A mower's cutting deck, a 2.7 mm steel plate with an engine on it, hangs by four pins, two a side, and this piece joins the plate to the two pins of one side. Taking the rear pin's axis as datum, the front pin is 682 mm ahead at the same height, and the plate's top lies 153 mm below, from 48 to 823 mm ahead; each pin turns in a flanged bush, 20 mm outside and 5 mm deep, and welded braces 130 mm high will stand beside the piece at 64 and 682 mm ahead. A pin carries 1.1 kN if the deck catches while it lifts, and about 150 N sideways on a 40° bank, and 600 pieces are needed a year.

The two pins must keep their distance and the thin plate needs stiffening along its length, so one piece does both. It is cut from 4.76 mm S235, and the laser holds the 682 mm without a jig. Only the two 20 mm bush seats are reamed.

A strip 28 mm high stands on the plate for 702 mm, and an ear rises from each end. The rear pin lies behind the plate, so that ear leans back over a foot about 70 mm long. The front ear stands on a foot of about 125 mm.

Each eye has a 20 mm radius, so 10 mm of metal is left round the bush. 1.1 kN over 2 x 10 x 4.76 mm is 12 MPa. Sideways the plate is weak, so it relies on the braces. The rear pin stands farthest from its brace's top, 68 mm. There 150 N x 68 mm = 10 N m, on a width of only 40 mm, gives under 70 MPa.

CAD program (CadQuery, mm):

```python
"""Deck rib."""

import math
import cadquery as cq

T_PLATE = 4.76
CUT, CUT_LOW, CUT_HIGH = 120, 20, 150
PIVOT_X = (-182, 500)
PIVOT_Z = 318
ARM = 150
LINK_BUSH = (14, 20, 8, 26, 3)


def arm_angle(cut):
    """How far the lift arms stand above level at that cutting height."""
    return math.asin((cut - (CUT_LOW + CUT_HIGH) / 2) / ARM)


DECK_PINS = [(x - ARM * math.cos(arm_angle(CUT)), PIVOT_Z + ARM * math.sin(arm_angle(CUT))) for x in PIVOT_X]
DECK_Z = 200
RIB_X = (-272, 430)
RIB_H = 28
EAR_R = 20
EAR_FOOT = (75, 130)
EAR_GUSSET, EAR_GUSSET_X = [(0, 0), (108, 0), (108, 6), (12, 130), (0, 130)], (-264, DECK_PINS[1][0])  # outline, and where each stands on the deck


def web(*ends):
    """Outline drawn straight from round end to round end, anticlockwise: x, y, radius."""
    runs = []
    for (x0, y0, r0), (x1, y1, r1) in zip(ends, [*ends[1:], ends[0]]):
        heading = math.atan2(y1 - y0, x1 - x0) - math.asin((r1 - r0) / math.hypot(x1 - x0, y1 - y0))
        out_x, out_y = math.sin(heading), -math.cos(heading)
        runs.append(((x0 + out_x * r0, y0 + out_y * r0), (x1 + out_x * r1, y1 + out_y * r1)))
    outline = cq.Workplane("XY").moveTo(*runs[0][0])
    for (_, b), (c, _) in zip(runs, [*runs[1:], runs[0]]):
        outline = outline.lineTo(*b).tangentArcPoint(c, relative=False)
    return outline.close()


def make_deck_rib():
    """Stiffens the deck, and has the two ears that it hangs by; x runs forward and y up, and the rear pin's axis lies at x = -327.86, y = 353."""
    root = DECK_Z + RIB_H - 10
    rear_ear = web(
        (*DECK_PINS[0], EAR_R),
        (RIB_X[0] + 8, root, 6),
        (RIB_X[0] + EAR_FOOT[0] - 8, root, 6),
        (EAR_GUSSET_X[0], DECK_Z + EAR_GUSSET[-1][1], 6),
    ).extrude(T_PLATE / 2, both=True)
    front_ear = web(
        (*DECK_PINS[1], EAR_R),
        (RIB_X[1] - EAR_FOOT[1] + 8, root, 6),
        (RIB_X[1] - 8, root, 6),
    ).extrude(T_PLATE / 2, both=True)
    pin_holes = (
        cq.Workplane("XY")
        .pushPoints(DECK_PINS)
        .circle(LINK_BUSH[1] / 2)
        .extrude(T_PLATE, both=True)
    )
    return (
        cq.Workplane("XY")
        .moveTo(RIB_X[0], DECK_Z)
        .rect(RIB_X[1] - RIB_X[0], RIB_H, centered=False)
        .extrude(T_PLATE / 2, both=True)
        .union(rear_ear)
        .union(front_ear)
        .cut(pin_holes)
    )


result = make_deck_rib()
```
